A welded bracket carries a tool changer on the side of a mill's column. This part is its contact with the column. Take the column's lower front M12 thread as datum: the six threads lie 0 and 110 mm behind it, at heights of 0, 60 and 120 mm.

The bracket's other plates are welded to this part. The front plate's rear face is 45 mm ahead of the datum and the top plate's underside 155 mm above it. Two 6 mm ribs start 49 and 157 mm behind it, and the top plate ends 163 mm behind it.

Loaded, the changer weighs 1.1 kN. It hangs forward with 700 N m in the plane of the face and pulls away from the column with 250 N m. The face can be half a degree out of true. The fitter must be able to align the changer in all directions, alone, and it must then stay put. Yearly need: 300.

Alignment decides this part. The lower front hole is close, 12.5 mm, and the unit hangs on it. The other five are 16 mm, so the far bolt, 163 mm away, allows 2 / 163 = 0.7° either way. An M6 thread from the lower edge meets the lower rear bolt; a set screw there pushes on the bolt's shank and raises the changer's front. Four M10 threads between the bolts take jack screws for tilt. Two 7.8 mm pilots are reamed to 8 mm with the column at the end, and dowels hold the setting.

The worst bolt sees 700 000 × 81 / 32 550 = 1.7 kN from the forward moment, which a tightened M12 holds by friction, provided that the plate is backed up at the bolts. On a face half a degree out, the jack screws hold it up to 208 × tan 0.5° = 1.8 mm off the column. Three M12 tightened to 40 kN each would then press two jack screws with 60 kN apiece, while an M10 thread in 11 mm of S235 yields at about 300 mm² × 135 MPa = 41 kN. So the fitter slips slotted shims into the gap at the bolts and eases the jack screws before he tightens the bolts fully.

The plate is 208 × 180 mm, laser-cut from 12 mm S235. Welding the ribs on bends it, so the column face is milled afterwards, down to 11 mm.

The model, in FreeCAD:

```python
"""Column plate. Bolts to the side of the mill's column with its milled face, z = 0. Set screws align the unit before the bolts are tightened, and two dowels keep it so.

The origin is the plate's lower front corner on that face, 45 mm ahead of the datum thread and 25 mm below it; X runs to the rear, Y up and Z into the column."""

import FreeCAD as App
import Part
from FreeCAD import Vector

BEAM_END_Y = 828
PAD_T = 11
BRACKET_T = 10
BRACKET_Y = 610
BRACKET_L = BEAM_END_Y - BRACKET_Y - BRACKET_T
COLUMN_H = 180
COLUMN_BOLT_Y, COLUMN_BOLT_Z = (45, 155), (25, 85, 145)  # six M12
COLUMN_PIVOT, *COLUMN_BOLTS = [(y, z) for y in COLUMN_BOLT_Y for z in COLUMN_BOLT_Z]
COLUMN_PIVOT_D = 12.5
COLUMN_HOLE_D = 16
LEVEL_BOLT = (COLUMN_BOLT_Y[1], COLUMN_BOLT_Z[0])
JACK_SCREWS = [(y, z) for y in COLUMN_BOLT_Y for z in (55, 115)]  # M10; they tilt the changer until it is level and square to the mill
COLUMN_DOWELS, COLUMN_DOWEL_PILOT = [(20, 160), (182, 20)], 7.8  # reamed to 8 with the column once the unit is aligned

plate = Part.makeBox(BRACKET_L, COLUMN_H, PAD_T, Vector(0, 0, -PAD_T))
holes = []
for points, d in (([COLUMN_PIVOT], COLUMN_PIVOT_D), (COLUMN_BOLTS, COLUMN_HOLE_D), (JACK_SCREWS, 10), (COLUMN_DOWELS, COLUMN_DOWEL_PILOT)):
    for x, y in points:
        holes.append(Part.makeCylinder(d / 2, PAD_T + 2, Vector(x, y, -PAD_T - 1)))
holes.append(Part.makeCylinder(6 / 2, LEVEL_BOLT[1], Vector(LEVEL_BOLT[0], 0, -PAD_T / 2), Vector(0, 1, 0)))

result = plate.cut(holes).removeSplitter()
Part.show(result)
```
